This is the grip of a refillable pH electrode. It joins the shaft to the cable and shelters the solder joints between them.

Datum: the electrode's tip, z up its axis; mm.
- Shaft: 12 across, ending at z 138. Wires stand up to z 152 inside.
- Cable: 3 across, leaving at the top through a collar that snaps into a 5 mm hole, 3 deep.
- Fill hole in the shaft at z 121.3, on the +x side; it must stay free. Its closing strap, 6 wide and 2.3 thick, lies along the grip up to z 172, held by 3 mm buttons at z 151 and 166.
- Parking pocket: 14.3 square at its floor, widening evenly to 14.7 at z 146, corner radius 3.5, floor at z 125.5, 26.5 deep, open toward +x. A spring finger on its +y side has a 2.7 hole at z 146.
- 15 N downward when parked; wet hands; 20,000 a year.

The pocket sets the outside: 14 mm square with 3.4 mm corners, from z 125.5 to 177, so that the electrode cannot turn when parked. The top is domed. I mould it in ABS, in a tool whose halves part through the axis, with a long slide for the bore.

The bore takes 12.5 mm of the shaft and stops it at a shoulder. It is slightly tapered, from 12.34 to 12.1 mm, which leaves room for adhesive. The flats are only 0.8 mm thick there, but the bonded shaft backs them. Above, the bore is about 10 mm wide, room for the joints and for potting, and closes to a 3 mm roof with the collar's hole.

A rib on the +x side carries a channel 6.2 mm wide for the strap, with two 2.5 mm holes that grip its buttons.

At z 146 a bead stands 1.15 mm proud for the spring finger. A lower one opposite, 0.35 mm proud, bears on the pocket's other wall.

The model, in CadQuery:

```python
"""Handle."""

import math
import cadquery as cq

FLANK = 40  # the slope of every detent bead
PROBE_Z = 48
CLIP_Z = 194
SHAFT_D, SHAFT_L = 12, 138  # electrode 12
HANDLE_W, HANDLE_LOW, HANDLE_HIGH, HANDLE_ROOF = 14, 125.5, 177, 174
RIB_W = 8.4
RIB_OUT = 9
STRAP_W = 6
STRAP_BACK = 7.3
STRAP_HIGH = 172
STRAP_STUDS = (151, 166)
COLLAR_D = 6.6
COLLAR_NECK = 5


def turned(profile):
    """A half section (r, z) turned about z."""
    return cq.Workplane("XZ").polyline(profile).close().revolve(360, (0, 0, 0), (0, 1, 0))


def bead(height):
    """A detent bead on a short root, with its tip at the origin, pointing to +z."""
    r = 0.5 + height / math.tan(math.radians(FLANK))
    return turned([(0, 0), (0.5, 0), (r, -height), (r, -height - 1), (0, -height - 1)])


def strip(x, width, low, top):
    """An upright strip from depth x out to the rib's face, with rounded top corners."""
    return (
        cq.Workplane("YZ", origin=(x, 0, 0))
        .center(0, (low + top) / 2)
        .rect(width, top - low)
        .extrude(RIB_OUT - x)
        .edges("|X")
        .edges(">Z")
        .fillet(width / 2 - 0.5)
    )


HANDLE_BORE = [(0, HANDLE_LOW), (SHAFT_D / 2 + 0.17, HANDLE_LOW), (SHAFT_D / 2 + 0.05, SHAFT_L), (5.2, SHAFT_L), (4.85, HANDLE_ROOF - 3), (3.4, HANDLE_ROOF),
               (COLLAR_NECK / 2, HANDLE_ROOF), (COLLAR_NECK / 2, HANDLE_HIGH), (0, HANDLE_HIGH)]

half = HANDLE_W / 2
handle = (
    cq.Workplane("XY", origin=(0, 0, HANDLE_LOW))
    .polyline([(0, -half), (half, 0.12 - half), (half, half - 0.12), (0, half), (-half, half - 0.12), (-half, 0.12 - half)])
    .close()
    .extrude(HANDLE_HIGH - HANDLE_LOW)
    .edges("|Z")
    .edges("<X or >X")
    .fillet(3.4)
)

# the dome
dome = (
    cq.Workplane("XZ")
    .moveTo(0, HANDLE_HIGH)
    .lineTo(0, HANDLE_LOW)
    .lineTo(8.6, HANDLE_LOW)
    .lineTo(8.6, HANDLE_HIGH - 7.5)
    .tangentArcPoint((COLLAR_D / 2 + 0.3, HANDLE_HIGH), relative=False)
    .close()
    .revolve(360, (0, 0, 0), (0, 1, 0))
)
handle = handle.intersect(dome)

# rib, and the strap's channel
handle = handle.union(strip(4, RIB_W, HANDLE_LOW, STRAP_HIGH + 1.3))
handle = handle.cut(strip(STRAP_BACK, STRAP_W + 0.2, HANDLE_LOW - 1, STRAP_HIGH + 0.1))

handle = handle.cut(turned(HANDLE_BORE))

studs = (
    cq.Workplane("YZ", origin=(STRAP_BACK, 0, 0))
    .pushPoints([(0, z) for z in STRAP_STUDS])
    .circle(1.25)
    .extrude(-4)
)
handle = handle.cut(studs)

# one bead clicks into the pocket's spring finger, the other bears on the wall opposite
for y, angle, height in ((half + 1.15, -90, 1.25), (-half - 0.35, 90, 0.45)):
    handle = handle.union(bead(height).rotate((0, 0, 0), (1, 0, 0), angle).translate((0, y, CLIP_Z - PROBE_Z)))

result = handle
```
